In the lifting drive of a robot arm, two free rollers press the smooth back of a toothed belt round towards the driving pulley. The belt is a 5 mm pitch HTD type with steel cords, 25 mm wide, and its back may not be bent round less than 60 mm diameter. The pulley between the rollers has flanges. Each roller runs on two 6002 bearings (32 mm outside, 9 mm wide) on a fixed 15 mm sleeve, which leaves 34.1 mm between its collar and a circlip. The rollers' centres are as close as 78 mm. At the peak pull of 855 N the belt wraps 128° and loads a roller with about 1.5 kN; it runs at up to 2.5 m/s and reverses at every stroke. Make 1,600 a year.

The belt's back sets the diameter: 60 mm is the least it allows, and with centres 78 mm apart it leaves 18 mm between the two rollers. A larger roller would only add inertia to a drive that reverses all day. For the same reason it is 6061 aluminium, about 0.2 kg where steel would be nearly 0.6 kg.

Every surface is round, so it is turned from bar. The width of 34 mm fills the space on the sleeve and gives the belt 4.5 mm to spare on each side. The pulley's flanges guide the belt, so the roller stays plain.

A bearing is pressed into each end, in a seat of 31.99 mm, 9 mm deep. Between the seats the bore narrows to 28 mm, and its two shoulders locate the outer rings. Chamfers of 0.5 mm lead the bearings in.

The part in FreeCAD (millimetres):

```python
"""Idler."""

import FreeCAD as App
import Part
from FreeCAD import Vector

IDLER_D = {"Traverse idler": 100, "Idler": 60, "Crosswise idler": 50}  # the least for the back of an 8M belt, a 5M belt, and a 5M belt with high-flex cords
IDLER_W = 34
IDLER_BEARING = (15, 20.4, 32, 9)
IDLER_SEAT = IDLER_BEARING[2] - 0.01


def boss(d, z0, z1):
    return Part.makeCylinder(d / 2, z1 - z0, Vector(0, 0, z0))


piece = "Idler"

_, _, outside, width = IDLER_BEARING
idler = boss(IDLER_D[piece], 0, IDLER_W)
idler = idler.cut(boss(outside - 4, 0, IDLER_W))
idler = idler.cut(boss(IDLER_SEAT, 0, width))
idler = idler.cut(boss(IDLER_SEAT, IDLER_W - width, IDLER_W))
idler = idler.removeSplitter()
rims = [e for e in idler.Edges if min(abs(e.CenterOfMass.z - z) for z in (0, IDLER_W)) < 1e-4]
idler = idler.makeChamfer(0.5, rims)

result = idler
Part.show(result)
```
